This is the slide of a ball screw drive: it joins nut, runners and the arm of a thrust post. From the screw axis and its own middle, two runners 32 mm wide lie with their tops 27.5 mm below and their centres 29 mm before and behind, each with M3 threads at ±12.5 × ±10 mm; the nut's 24 mm body reaches 30 mm back from its flange, which has four M4 holes at 45° on a 32 mm circle; the arm sits 30 mm above on two M5 screws at ±9 mm along and two 4 mm dowels at ±11 mm across; a flag needs M3 threads on the right, ±7 mm along and 22.5 mm below. It moves ±18 mm between buffer tips 33 mm either side of its middle and 21 mm up, passes under arches 38 mm wide that end 15 mm below the axis, and bears 58 N m of tipping from the arm; 400 a year.

The shape is an upside-down T, milled from one piece of 6061 so that no joint within it can shift.

The saddle is 36 mm wide, 88 mm long and 8.5 mm thick over the runners. M3 heads on top of it still pass 1 mm under the arches. A channel 32.1 mm wide and 1.5 mm deep drops over both runners and lines them up.

The tower is 30 mm long, so its faces meet the buffers after exactly 18 mm. The nut's bore is 24.5 mm: the nut floats by 0.25 mm a side and is tightened where the screw holds it. Beside the bore 5.75 mm of wall remains. There the tipping gives 57,800 / (2 × 5.75 × 30² / 6) = 34 MPa, which is little for 6061.

M4 threads 12 mm deep hold the flange.

CAD program (build123d, mm):

```python
"""Nut carrier."""

from math import cos, radians, sin
from build123d import *

PITCH = {2.5: 0.45, 3: 0.5, 4: 0.7, 5: 0.8, 8: 1.25}
CLEAR = {3: 3.4, 4: 4.5, 5: 5.5, 8: 8.4}
RUN_OUT = 2  # pitches of drilled hole under a thread
LEAD_IN = 0.5
DOWEL_TIGHT = 3.97
DOWEL_DRILL = 3.8
DOWEL_DEPTH = 7
SEAT_DEPTH = 1
SEAT_PLAY = 0.1
BOX_H = 105
BOX_Z = 71.5
WALL = 2.5
BOTTOM_Z = BOX_Z - BOX_H / 2
FLOOR_Z = BOTTOM_Z + WALL
SCREW_Z = 70
PLATE_T = 8
CHANNEL_DEPTH = 2
PLATE_Z = FLOOR_Z + PLATE_T
CHANNEL_Z = PLATE_Z - CHANNEL_DEPTH
RAIL_Z = CHANNEL_Z - SEAT_DEPTH
RUNNER_W = 32
RUNNER_H = 16
RUNNER_YS = (-29, 29)
RUNNER_HOLES = [(x, y) for x in (-12.5, 12.5) for y in (-10, 10)]
RUNNER_SCREWS = [(x, middle + y) for middle in RUNNER_YS for x, y in RUNNER_HOLES]
NUT_D = 24
NUT_PCD = 32
NUT_THREAD = 12
NUT_BORE = NUT_D + 0.5  # the nut floats in here, and is screwed fast where the ball screw holds it, with the slide at the fixed end
CARRIER_W, CARRIER_L, CARRIER_TOP, SADDLE_L, SADDLE_T, SADDLE_LIP = 36, 30, 30, 88, 8.5, 1.5
CARRIER_DROP = SCREW_Z - RAIL_Z - RUNNER_H
ARM_SCREW_Y = 9
ARM_DOWEL_X = 11
ARM_THREAD = 14
FLAG_Z = 47.5
FLAG_SCREW_Y = 7
FLAG_THREAD = 7
UP = (Align.CENTER, Align.CENTER, Align.MIN)
DOWN = (Align.CENTER, Align.CENTER, Align.MAX)


def drilled(d, depth):
    Cylinder(d / 2, depth, align=DOWN, mode=Mode.SUBTRACT)


def tapped(d, depth):
    drilled(d, depth)
    drilled(d - PITCH[d], depth + RUN_OUT * PITCH[d])


def led_in(d, depth, lead=LEAD_IN):
    drilled(d, depth)
    Cone(d / 2, d / 2 + lead, lead, align=DOWN, mode=Mode.SUBTRACT)


def dowel_seat():
    led_in(DOWEL_TIGHT, DOWEL_DEPTH)
    drilled(DOWEL_DRILL, DOWEL_DEPTH + LEAD_IN)
    with Locations((0, 0, -DOWEL_DEPTH - LEAD_IN)):
        Cone(0, DOWEL_DRILL / 2, 0.3 * DOWEL_DRILL, align=DOWN, mode=Mode.SUBTRACT)


def facing(way, *points):
    """Locations on a face that looks this way."""
    return Locations(*[Plane(point, z_dir=way).location for point in points])


def bolt_circle(pcd):
    return [(pcd / 2 * cos(radians(a)), pcd / 2 * sin(radians(a))) for a in (45, 135, 225, 315)]


with BuildPart() as carrier:
    with Locations((0, 0, -CARRIER_DROP)):
        Box(CARRIER_W, CARRIER_L, CARRIER_DROP + CARRIER_TOP, align=UP)
    with Locations((0, 0, -CARRIER_DROP - SADDLE_LIP)):  # the saddle, with a channel that takes both runners
        Box(CARRIER_W, SADDLE_L, SADDLE_LIP + SADDLE_T, align=UP)
        Box(RUNNER_W + SEAT_PLAY, SADDLE_L, SADDLE_LIP, align=UP, mode=Mode.SUBTRACT)
    with facing((0, -1, 0), (0, -CARRIER_L / 2, 0)):
        led_in(NUT_BORE, CARRIER_L)
    with facing((0, -1, 0), *[(x, -CARRIER_L / 2, z) for x, z in bolt_circle(NUT_PCD)]):
        tapped(4, NUT_THREAD)
    with Locations(*[(x, y, SADDLE_T - CARRIER_DROP) for x, y in RUNNER_SCREWS]):
        drilled(CLEAR[3], SADDLE_T)
    with Locations((0, -ARM_SCREW_Y, CARRIER_TOP), (0, ARM_SCREW_Y, CARRIER_TOP)):
        tapped(5, ARM_THREAD)
    with Locations((-ARM_DOWEL_X, 0, CARRIER_TOP), (ARM_DOWEL_X, 0, CARRIER_TOP)):
        dowel_seat()
    with facing((1, 0, 0), *[(CARRIER_W / 2, v * FLAG_SCREW_Y, FLAG_Z - SCREW_Z) for v in (-1, 1)]):
        tapped(3, FLAG_THREAD)

result = carrier.part
```
